Each leg of a folding toy is held by a sprung slider that clicks into a notched ring on the leg and lets go in both directions. Measured from the chassis wall's outer face, the ring's face is 0.4 mm outside; its notches run radially, have 35° flanks and seat a tooth 0.9 mm deep and 0.6 mm wide at its tip, over radii from 6.1 to 8.3 mm. The slider's pocket is centred at 7.5 mm radius, is 4.74 mm across at its inner end, 7.1 mm inside the wall, and opens outward by 0.7° a side, with a key slot 1.54 mm wide that reaches 3.17 mm from its centre, square to the radius; a spring 4.4 mm across, whose bore runs on behind the pocket to 15.7 mm inside the wall, pushes from 5.7 mm inside the wall, with 18 N in a notch and 24 N between. Four a toy makes 400,000 a year, and each must work dry for thousands of clicks.

Sliding under load, without grease, decides the material: acetal has low friction and wears slowly against ABS. The part is injection moulded with a straight pull along its travel.

The body is 4.6 mm across at its back and 5.8 mm long, and widens forward at the pocket's own 0.7°. It is longer than it is wide, so the side force from a notch does not cock it. A key 1.4 mm wide keeps the nose in line with the notches.

The nose is a ridge 1.2 mm high with 35° flanks and a 0.6 mm flat tip. It seats 0.9 mm deep, which leaves 0.3 mm between the pawl's front and the ring, so the flanks alone carry the load and take up play. Equal flanks let the leg go both ways. The ridge is 2.6 mm long and covers most of the ring's width.

A 2.4 mm hole from behind leaves walls of 1.1 to 1.2 mm round it and 1 mm in front. The part is still about 1.9 mm thick through the key and 2.2 mm through the nose, which cool last, so the first mouldings must be checked for sinks in the nose's flanks. The spring presses on the rim around it.

CAD program (CadQuery, mm):

```python
"""Pawl. Along x from its back."""

import math
import cadquery as cq

DRAFT = 1
BORE_DRAFT = 0.7
LEAD_IN = 0.3  # the chamfer round the pawl's back
RAMP = 35
PAWL_D = 4.6
PAWL_LONG = 5.8
NOSE_HIGH, NOSE_WIDE, NOSE_TIP, KEY = 1.2, 2.6, 0.6, (1.4, 0.8)  # the key: wide and high


def slope(angle):
    return math.tan(math.radians(angle))


lean = (PAWL_LONG - LEAD_IN) * slope(BORE_DRAFT)

# the round slider, widest at its front
body = (
    cq.Workplane("XY")
    .polyline([
        (0, 0),
        (0, PAWL_D / 2 - LEAD_IN),
        (LEAD_IN, PAWL_D / 2),
        (PAWL_LONG, PAWL_D / 2 + lean),
        (PAWL_LONG, 0),
    ])
    .close()
    .revolve(360, (0, 0, 0), (1, 0, 0))
)

# the key on top, drawn from the front to the back as it narrows
key_high = PAWL_D / 2 + KEY[1] + lean
key = (
    cq.Workplane(cq.Plane(origin=(PAWL_LONG, 0, 0), xDir=(0, -1, 0), normal=(-1, 0, 0)))
    .center(0, key_high / 2)
    .rect(KEY[0] + 2 * lean, key_high)
    .extrude(PAWL_LONG - LEAD_IN, taper=BORE_DRAFT)
)

# the nose: a wedge along y, kept within the round
tip, root = NOSE_TIP / 2, NOSE_TIP / 2 + NOSE_HIGH / slope(RAMP)
nose = (
    cq.Workplane("XZ")
    .polyline([
        (PAWL_LONG, -root),
        (PAWL_LONG + NOSE_HIGH, -tip),
        (PAWL_LONG + NOSE_HIGH, tip),
        (PAWL_LONG, root),
    ])
    .close()
    .extrude(NOSE_WIDE / 2, both=True)
    .intersect(cq.Workplane("YZ").circle(PAWL_D / 2).extrude(10))
)

# the blind bore from the back
bore = cq.Workplane("YZ").circle((PAWL_D - 2.2) / 2).extrude(PAWL_LONG - 1, taper=DRAFT)

result = body.union(key).union(nose).cut(bore)
```
